A 120 mm toy robot stands on two boots that should keep its weight low, and this is the inner half of the left one; a child may pull on the boot with 90 N. From the ankle's axis, at the plane where the halves meet, the desk is 17 mm down; the leg ends in a disc 18 mm across and 5.8 mm thick, centred on that plane, with a web 2.4 mm thick against which a rubber ring (4.5 mm bore, 1.5 mm cord) must be pressed for friction. The outer half brings an axle 4.4 mm across that reaches 3 mm past the plane, a spigot 3.5 mm across and 0.6 mm high at 12.4 mm forward and 12.5 mm down, and a pilot for an M2 × 6 screw in each; 50,000 a year.

Weight is wanted here, so the half is die cast in zinc, then tumbled and painted. It is still hollow, with a sole about 0.9 mm thick, because zinc casts best in thin, even walls.

Round the ankle's axis stands a 7.2 mm boss whose face is 2.4 mm from the joint plane. The disc's web ends at 1.2 mm, so the 1.5 mm ring has 1.2 mm left and is squeezed 20%. A 4.5 mm seat in the boss takes the axle's end, which is thus held on both sides of the leg. The slot leaves 0.3 mm beside the disc.

Both screws enter from this inner side, where they show least. Their 4.2 mm wells stop 4.4 mm from the plane at the ankle and 2 mm at the toe, which leaves 4.6 mm of thread in the outer half each time. The toe well's boss is tied to the sole.

Seams, lace plates and toe ribs are cast in, and the sides have draft so that the half leaves the die.

The part in CadQuery (millimetres):

```python
"""Left boot inner. The origin is on the ankle's axis at the joint plane: X runs back, Y up, Z toward the outer half.
It is drawn on the +Z side, and mirrored to its own side at the end."""

from math import cos, pi, radians, tan
import cadquery as cq

ANKLE_HEIGHT = 17
DRAFT = 1.5
FINE_DRAFT = 0.7
PLAY = 0.1  # all round the toe's spigot; on the diameter of the axle's seat
SHELL_SCREW = (2, 6, 1.9, 2.2, 4.2)  # DIN 7500 M2 into zinc: the cast pilot narrows to 1.79 at its tip
WELL_D = 6.2
WELL_FLOOR = 2
SPIGOT_D, SPIGOT = 3.5, 0.6  # on the outer half's screw boss at the toe: it locates this half
DISC_D = 18
DISC_WEB = 2.4
AXLE_D = 4.4
ORING_GAP, ORING_SEAT = 1.2, 7.2  # the ankle's O-ring is squeezed 20% against the disc
BOOT_SLOT, ANKLE_SCREW_Z, TOE_SCREW = 6.4, 4.4, (-12.4, -12.5, 0)
SHAFT = ([(12.2, -21, 0), (10.3, 3.4, 1.2), (-4.2, 3.4, 1.5), (-8.6, 5.9, 1), (-19, -8.6, 0), (-19, -21, 0)], 10, 4.2, (-3, -19), (0.5, 0.08), 3.2)
HEEL = ([(12.8, -21, 0), (11.1, 0, 0), (-9, 0, 0), (-9, -21, 0)], 10.25, 4.2, (-3, -19), (0.5, 0.08), 3.2)
VAMP = ([(-2, -21, 0), (-2, 1, 0), (-11.5, -0.2, 2), (-16, -3, 2.2), (-21.5, -5.1, 2), (-21.5, -21, 0)], 9.65, 4.2, (-5, -19), (0.22, 0.36), 3.2)
TOE = ([(-8, -21, 0), (-8, -2.5, 0), (-24.1, -4.8, 7.5), (-24.8, -21, 0)], 10.15, 3.2, (-11, -19), (0.36, 0.45), 3.6)
BOOT_ROOM = ([(11.2, -16.1, 1), (9.4, 2, 1.5), (-10.2, 2, 1), (-12.2, -1.7, 1), (-16.2, -4.3, 1.5), (-23.3, -6, 5.2), (-23.9, -16.1, 1)],
             8.85, 4.2, (-4, -15.5), (0.35, 0.34), 3.35)
SHAFT_SEAM = [(-3.6, -18), (-15.4, 0.6)]
TOE_SEAM = [(-11, -18), (-22.4, 0)]
HEEL_SEAM = [(6.6, -18), (3.4, -11.8), (14, -3.8)]
SIDE_SEAM = [(4.3, -12.4), (0.7, -6.5), (-0.4, -1)]
SEAM_W, SEAM_DEPTH, SOFT = 0.5, 0.2, 0.4  # SOFT eases the edges of raised panels
TOE_RIBS = [(0.22, 7.8, -11.7), (0.44, 6.5, -11.9), (0.66, 5.2, -7), (0.88, 4.3, -6)]  # height, half width, lower end along the toe's slope
TOE_RIB_AT, TOE_RIB_END = (-19, -8, 0), 2.2
LACE_PLATES = [(0.35, 7.3, -0.8, 4.6), (0.7, 6.3, 0.1, 3.8)]  # height, half width, Y from, to
CHEEK = [(9.1, 3.2), (8.2, 5.3), (6.5, 6.9), (0, 7.2)]  # radius, Z: a crowned flank up to a crease, then a flat face
CHEEK_ROOM = [(0, 2), (8, 2), (7.9, 3.4), (7.1, 4.7), (5.6, 5.7), (0, 6.1)]
WELT_H = 1.3
FAR, PAST = 40, 0.5  # past any piece, and past a parting
STEPS = [(1 - cos(pi * k / 16)) / 2 for k in range(17)]  # a swell's sections, closer together at both ends


def slope(angle):
    return tan(radians(angle))


def pin(d, start, end, draft=DRAFT):
    """A round along Z, d across at start; it narrows toward end by the draft, or widens if that is negative."""
    length = abs(end - start)
    foot = cq.Plane((0, 0, start), (0.6, 0.8, 0), (0, 0, end - start))
    tip = d / 2 - length * slope(draft)
    solid = cq.Solid.makeCone(d / 2, tip, length) if draft else cq.Solid.makeCylinder(tip, length)
    return cq.Workplane(obj=solid.moved(cq.Location(foot)))


def block(w, h, start, end, draft=DRAFT):
    """The same with a rectangular section."""
    less = abs(end - start) * slope(draft)
    return (
        cq.Workplane("XY", origin=(0, 0, start))
        .rect(w, h)
        .workplane(offset=end - start)
        .rect(w - 2 * less, h - 2 * less)
        .loft(ruled=True)
    )


def outline(points, corner=0):
    face = cq.Face.makeFromWires(cq.Wire.makePolygon([cq.Vector(*p) for p in points], close=True))
    return face.fillet2D(corner, face.Vertices()) if corner else face


def prism(shape, start, end, plane):
    foot = cq.Location(plane) * cq.Location(cq.Vector(0, 0, start))
    return cq.Workplane(obj=cq.Solid.extrudeLinear(shape.moved(foot), plane.zDir * (end - start)))


def within(body, zone, soft=SOFT):
    """What lies in a zone of a body; soft eases the rim that the zone cuts, above the parting and above the sole."""
    own_edges = cq.Compound.makeCompound(zone.edges().vals() + body.edges().vals())

    def on_rim(edge):
        middle = edge.positionAt(0.5)
        if middle.z <= 0 or middle.y <= -ANKLE_HEIGHT:
            return False
        return cq.Vertex.makeVertex(*middle.toTuple()).distance(own_edges) > 0.001

    return zone.intersect(body).edges().filter(on_rim).fillet(soft)


def patch(body, shape, start, plane):
    """What an outline stamps out of a body: raised panels are patches of a slightly larger skin."""
    return within(body, prism(shape, start, FAR, plane))


def quarter_poles(fullness):
    """The Bezier poles of a quarter oval from (1, 0) to (0, 1). Fullness 2 is an ellipse, 6 nearly a square."""
    f = (2 ** (-1 / fullness) - 2 ** -0.5) / 0.196
    handle, corner = 0.414 + 0.45 * f, 0.776 + 0.224 * f
    return [(1, 0), (1, handle), (corner, corner), (handle, 1), (0, 1)]


def screw_well(screw, floor=WELL_FLOOR, spigot=SPIGOT):
    """Recess for a screw's head, its clearance hole and the seat for the other half's boss."""
    well = pin(screw[4], floor, 30, -DRAFT).union(pin(screw[3], -1, floor + 1, 0))
    if spigot:
        well = well.union(pin(SPIGOT_D + 2 * PLAY, spigot, -1, -8))
    return well


EAR_PLANE = cq.Plane((0, 0, 0), (0, 0, 1), (-1, 0, 0))  # outlines as (Z, Y); it faces forward


def swell(sizes, proud=0):
    """Half a rounded body: its outline runs out along Z, and rolls over into a flat, leaning side."""
    corners, width, lean, (cx, cy), (less_x, less_y), fullness = sizes
    top, bottom, front = max(y for _, y, _ in corners) - cy, cy - min(y for _, y, _ in corners), cx - min(x for x, _, _ in corners)

    def across(p):
        poles = []
        for kept, out in quarter_poles(fullness):
            inward = slope(DRAFT) * out * width - proud
            x = cx + (p.x - cx) * (1 - less_x * (1 - kept) - inward / front)
            y = cy + (p.y - cy) * (1 - less_y * (1 - kept) ** 1.5 - inward / (top if p.y > cy else bottom))
            poles.append(cq.Vector(x, y, (width + proud - (y + ANKLE_HEIGHT) * slope(lean) + PAST) * out - PAST))
        return cq.Edge.makeBezier(poles).positions(STEPS, mode="parameter")

    bends, runs = [], []
    for k, (x, y, leg) in enumerate(corners):
        here = cq.Vector(x, y, 0)
        before, after = (here + (cq.Vector(*corners[i % len(corners)][:2]) - here).normalized() * leg for i in (k - 1, k + 1))
        bends.append([across(p) for p in ([before, here, after] if leg else [here])])
    for bend, following in zip(bends, bends[1:] + bends[:1]):
        runs += [run for run in (bend, [bend[-1], following[0]]) if len(run) > 1]
    sections = [
        cq.Wire.assembleEdges([cq.Edge.makeBezier([points[k] for points in run]) for run in runs])
        for k in range(len(STEPS))
    ]
    return cq.Workplane(obj=cq.Solid.makeLoft(sections))


def drafted(points, shift, corner=0):
    """An outline drawn out along Z while it moves by shift, which gives its working edges draft."""
    foot = outline(points, corner).moved(cq.Location(cq.Vector(0, 0, -2)))
    return cq.Workplane(obj=cq.Solid.extrudeLinear(foot, cq.Vector(*shift, 15)))


def boot_skin():
    """The outside of a boot's half, on the +Z side."""
    low = -ANKLE_HEIGHT - 1
    slanted = cq.Plane(TOE_RIB_AT, (0, 0, 1), (-1, 1, 0))
    groove = drafted([*SIDE_SEAM, *[(x + SEAM_W, y) for x, y in SIDE_SEAM[::-1]]], (0, 0)).cut(swell(SHAFT, -SEAM_DEPTH))
    cheek = (
        cq.Workplane(cq.Plane((0, 0, 0), (0, -1, 0), (-1, 0, 0)))
        .moveTo(*CHEEK[0])
        .threePointArc(CHEEK[1], CHEEK[2])
        .lineTo(*CHEEK[3])
        .lineTo(0, CHEEK[0][1])
        .close()
        .revolve(360, (0, 0, 0), (0, 1, 0))
    )
    boot = within(swell(SHAFT), drafted([*SHAFT_SEAM, (-20, 12), (20, 12), (20, low)], (0.4, 0))).cut(groove)
    for height, wide, y0, y1 in LACE_PLATES:
        plate = outline([(-3, y0), (wide, y0 + 0.2), (wide - 0.4, y1 - 0.2), (-3, y1)], 1)
        boot = boot.union(patch(swell(SHAFT, height), plate, 7, EAR_PLANE))
    boot = boot.union(within(swell(HEEL), drafted([*HEEL_SEAM, (16, low)], (0.1, -0.3), 1)))
    boot = boot.union(swell(VAMP))
    boot = boot.union(within(swell(TOE), drafted([*TOE_SEAM, (-30, 0), (-30, low)], (-0.4, 0))))
    for k, (height, wide, bottom) in enumerate(TOE_RIBS):
        rib = outline([(-3, bottom), (wide, bottom + 0.3), (wide, TOE_RIB_END - 0.2 * k - 0.5), (-3, TOE_RIB_END - 0.2 * k)], 0.7)
        boot = boot.union(patch(swell(TOE, height), rib, -6, slanted))
    welt = outline([(0, low), (SHAFT[1] - 0.1, low), (SHAFT[1] - 0.2, WELT_H - ANKLE_HEIGHT), (0, WELT_H + 0.3 - ANKLE_HEIGHT)])
    boot = boot.union(cheek).union(prism(welt, 3, 14, EAR_PLANE))
    above_sole = (
        cq.Workplane("YZ")
        .polyline([(-ANKLE_HEIGHT, 0), (FAR, 0), (FAR, FAR), (-ANKLE_HEIGHT + FAR * slope(FINE_DRAFT), FAR)])
        .close()
        .extrude(FAR, both=True)
    )
    return boot.intersect(above_sole)


def boot_half(ankle_boss, boss_face, toe_boss):
    cheek_room = cq.Workplane("XZ").polyline(CHEEK_ROOM).close().revolve(360, (0, 0, 0), (0, 1, 0))
    room = (
        swell(BOOT_ROOM)
        .union(pin(DISC_D + 0.6, -0.5, BOOT_SLOT / 2))
        .union(cheek_room)
        .cut(pin(toe_boss, -1, 12, -DRAFT).translate(TOE_SCREW))
        .cut(block(toe_boss - 2.6, 3, -1, 12, -DRAFT).translate((TOE_SCREW[0], TOE_SCREW[1] - 3, 0)))  # tied to the sole
        .cut(pin(ankle_boss, boss_face, 12, -DRAFT))
    )
    return boot_skin().cut(room).union(pin(ankle_boss, boss_face, CHEEK[1][1], -DRAFT))


AXLE_END = DISC_WEB / 2 + ORING_GAP + SPIGOT


def make_right_boot_inner():
    return (
        boot_half(ORING_SEAT, AXLE_END - SPIGOT, WELL_D)
        .cut(screw_well(SHELL_SCREW, ANKLE_SCREW_Z, 0))
        .cut(pin(AXLE_D + PLAY, AXLE_END, 0, -4))
        .cut(screw_well(SHELL_SCREW).translate(TOE_SCREW))
    )


result = make_right_boot_inner().mirror("XY")
```
